This is the middle body of a 40 mm robot joint. It joins gear, motor and arm socket. Datum: the gear flange's rear face, z rearward.

- Gear flange: 30.2 mm locating bore, 1.8 mm deep; its rear 0.47 mm is widened to 31.9 mm for an O-ring of 0.6 mm cord, which seals the grease against this body's pilot and front face. In front, a flexing sleeve of 19.4 mm bore; a cam turns ahead of z = -11.3.
- Motor shaft, 10 mm: bearing 10 x 15 x 4 from z = -6, spring washer 0.6 mm high before it, grease seal 10 x 14 x 3 ahead. Shaft and gear must share one axis.
- Stator 30 x 8 from z = 2.5; windings 1.8 mm longer each end.
- Rear bearing carrier: 37.4 mm rim, seated at z = 12.7; four M1.6 on 34 mm at 62, 118, 242, 298 degrees, 2 mm dowel at 180. A 40 mm sleeve follows at 13.7.
- Socket: eight radial M2 screws at z = 3.2, every 45 degrees from 22.5.
- Gear screws: every 45 degrees from 0 on a 36 mm circle, M2 at 90 and 270, the rest M1.6; 2 mm dowel at 102.5.
- Four M2 cover screws from the rear, on 33.6 mm at 50, 130, 203, 337, ending at z = 7.
- 4.8 N m peak; motor heat leaves through the socket.
- 1,500 a year.

Heat and concentric seats lead the choice. I turn it from 6061 bar, which conducts well and taps cleanly, and anodise it with the seats masked.

The front bearing and seal go into an 18 mm nose, 10.8 mm long, inside the flexing sleeve. That leaves 0.7 mm around the nose and 0.5 mm to the cam. Its wall over the bearing is 1.5 mm. The 30.195 mm pilot, the bearing seat, the stator seat and the carrier seat are cut in one chucking, so shaft and gear share an axis. For this the bar is held ahead of the nose: the three bores are cut from the rear, and a grooving tool cuts the pilot from the side, between the 40 mm body and the chuck. The seal's seat follows from the front in a second chucking.

Behind the nose the bore opens to 28 mm for the windings and 30.04 mm for the stator, with a glue gap. The remaining wall is 5 mm. It takes radial threads 3 mm deep and leaves 1.3 mm beyond the 0.7 mm run-out, less the drill's point. The deepest rear screw holes are drilled to z = 5.6 and the front ones to 4.5, so they do not meet. Two dowel holes fix gear and carrier in angle.

CAD program (FreeCAD, mm):

```python
"""Motor housing. Its nose reaches into the flexspline and carries the shaft seal and the front bearing."""

import math
import FreeCAD as App
import Part
from FreeCAD import Vector

BODY_D = 40
EDGE = 0.15  # broken edge
LEAD = 0.3  # lead-in chamfer
GEAR_PLAY = 0.005  # on the diameter, at the pilot and the front bearing's seat
BOND = 0.04  # glue gap, on the diameter
PLATE_T = 3
SPLINE_SHOWS = 4.3
OUTER_L = 11.5
FLANGE_T = 1.5
HOUSING_L = 13.7
M16, M2 = (1.6, 0.35), (2, 0.4)
M2_CLEAR = 2.2
TAP_RUNOUT = 0.7  # drilled beyond a blind thread or a reamed depth
MOUTH = 0.4  # a hole's chamfer is this much wider than the hole
OVERCUT = 0.1  # a cutter's mouth flares on this far above the face
DOWEL_D = 2
DOWEL_DRILL = 1.9
SHOULDER_PCD = 36
PROUD_ANGLES = (90, 270)
FLUSH_ANGLES = (0, 45, 135, 180, 225, 315)
MOUNT_ANGLES = [22.5 + 45 * k for k in range(8)]
RADIAL_Z, RADIAL_MOUTH = 3.2, 2.6
RADIAL_THREAD = 3
HOUSING_THREAD = 3.8
GEAR_DOWEL_ANGLE, GEAR_DOWEL_DEEP = 102.5, 3.2
FLEX_SEAT_D = 30.2
STATOR_D = 30
STACK_Z = 2.5
BEARING_D = 15
NOSE_D, NOSE_L, HOUSING_PILOT, WINDING_ROOM_D, WALL_Z = 18, 10.8, 1.3, 28, 0.3
SHAFT_SEAL_OD, SHAFT_SEAL_W, WEB_D, WEB_T = 14, 3, 12, 1.2
SLEEVE_BORE = 37.4
CARRIER_SUNK = 1
CARRIER_PCD, CARRIER_THREAD = 34, 3.2
CARRIER_ANGLES = (62, 118, 242, 298)
CARRIER_DOWEL_ANGLE = 180
CARRIER_DOWEL_DEEP = 6
COVER_PCD, COVER_ANGLES = 33.6, (50, 130, 203, 337)  # the cover goes on one way only
COVER_THREAD = 6.4
Z_OUTER = PLATE_T + SPLINE_SHOWS
Z_FLANGE = Z_OUTER + OUTER_L
Z_HOUSING = Z_FLANGE + FLANGE_T
Z_NOSE = Z_HOUSING - NOSE_L
Z_WAVE = Z_NOSE + SHAFT_SEAL_W + WEB_T
CARRIER_SEAT_Z = HOUSING_L - CARRIER_SUNK


def land(d, z0, z1, front=0, rear=0):
    """One diameter of a turned profile from z0 to z1, with the chamfers of its two ends, as corners (diameter, z, chamfer)."""
    return [(d, z0, front), (d, z1, rear)]


HOUSING_OUTSIDE = (land(NOSE_D, -NOSE_L, -HOUSING_PILOT, front=0.5)
                   + land(FLEX_SEAT_D - GEAR_PLAY, -HOUSING_PILOT, 0, front=LEAD)
                   + land(BODY_D, 0, HOUSING_L, EDGE, LEAD))
HOUSING_INSIDE = (land(SHAFT_SEAL_OD, -NOSE_L, SHAFT_SEAL_W - NOSE_L, front=LEAD)
                  + land(WEB_D, SHAFT_SEAL_W - NOSE_L, Z_WAVE - Z_HOUSING)
                  + land(BEARING_D + GEAR_PLAY, Z_WAVE - Z_HOUSING, WALL_Z, rear=LEAD)
                  + land(WINDING_ROOM_D, WALL_Z, STACK_Z)
                  + land(STATOR_D + BOND, STACK_Z, CARRIER_SEAT_Z, rear=LEAD)
                  + land(SLEEVE_BORE, CARRIER_SEAT_Z, HOUSING_L, rear=EDGE))


def chamfered(corners):
    """A closed run of corners (diameter, z, chamfer) as points (radius, z)."""
    points = []
    for k, (d, z, size) in enumerate(corners):
        if not size:
            points.append((d / 2, z))
            continue
        for d1, z1, _ in (corners[k - 1], corners[(k + 1) % len(corners)]):
            share = size / math.hypot((d1 - d) / 2, z1 - z)
            points.append(((d + (d1 - d) * share) / 2, z + (z1 - z) * share))
    return points


def turned(points):
    """A closed run of points (radius, z), revolved about the z axis."""
    corners = [Vector(r, 0, z) for r, z in points]
    face = Part.Face(Part.makePolygon(corners + corners[:1]))
    return face.revolve(Vector(0, 0, 0), Vector(0, 0, 1), 360)


def polar(radius, angle):
    return radius * math.cos(math.radians(angle)), radius * math.sin(math.radians(angle))


def bolt_circle(pcd, angles, z, front=False):
    """Places on a face that looks to the rear, or to the front."""
    turn = App.Rotation(Vector(1, 0, 0), 180 if front else 0)
    return [App.Placement(Vector(*polar(pcd / 2, angle), z), turn) for angle in angles]


def blind_hole(d, depth, drill_d, mouth_d):
    """What a drill, a countersink and a tap or reamer take out, below z = 0."""
    return turned([(0, OVERCUT),
                   (mouth_d / 2 + OVERCUT, OVERCUT),
                   (d / 2, -(mouth_d - d) / 2),
                   (d / 2, -depth),
                   (drill_d / 2, -depth),
                   (drill_d / 2, -depth - TAP_RUNOUT),
                   (0, -depth - TAP_RUNOUT)])


def tapped_hole(thread, depth, mouth_d=None):
    d, pitch = thread
    return blind_hole(d, depth, d - pitch, mouth_d or d + MOUTH)


def dowel_hole(depth):
    return blind_hole(DOWEL_D, depth, DOWEL_DRILL, DOWEL_D + MOUTH)


def placed(cutter, places):
    """A copy of the cutter at each place."""
    return [cutter.transformed(place.toMatrix()) for place in places]


housing = turned(chamfered(HOUSING_OUTSIDE + HOUSING_INSIDE[::-1]))

radial = App.Placement(Vector(BODY_D / 2, 0, RADIAL_Z), App.Rotation(Vector(0, 1, 0), 90))
radial_places = [App.Placement(Vector(0, 0, 0), App.Rotation(Vector(0, 0, 1), angle)) * radial
                 for angle in MOUNT_ANGLES]

holes = placed(tapped_hole(M2, RADIAL_THREAD, RADIAL_MOUTH), radial_places)
holes += placed(tapped_hole(M16, HOUSING_THREAD), bolt_circle(SHOULDER_PCD, FLUSH_ANGLES, 0, front=True))
holes += placed(tapped_hole(M2, HOUSING_THREAD), bolt_circle(SHOULDER_PCD, PROUD_ANGLES, 0, front=True))
holes += placed(dowel_hole(GEAR_DOWEL_DEEP), bolt_circle(SHOULDER_PCD, [GEAR_DOWEL_ANGLE], 0, front=True))
holes += placed(tapped_hole(M16, CARRIER_THREAD), bolt_circle(CARRIER_PCD, CARRIER_ANGLES, CARRIER_SEAT_Z))
holes += placed(dowel_hole(CARRIER_DOWEL_DEEP), bolt_circle(CARRIER_PCD, [CARRIER_DOWEL_ANGLE], CARRIER_SEAT_Z))
holes += placed(tapped_hole(M2, COVER_THREAD, M2_CLEAR), bolt_circle(COVER_PCD, COVER_ANGLES, CARRIER_SEAT_Z))

result = housing.cut(holes)
Part.show(result)
```
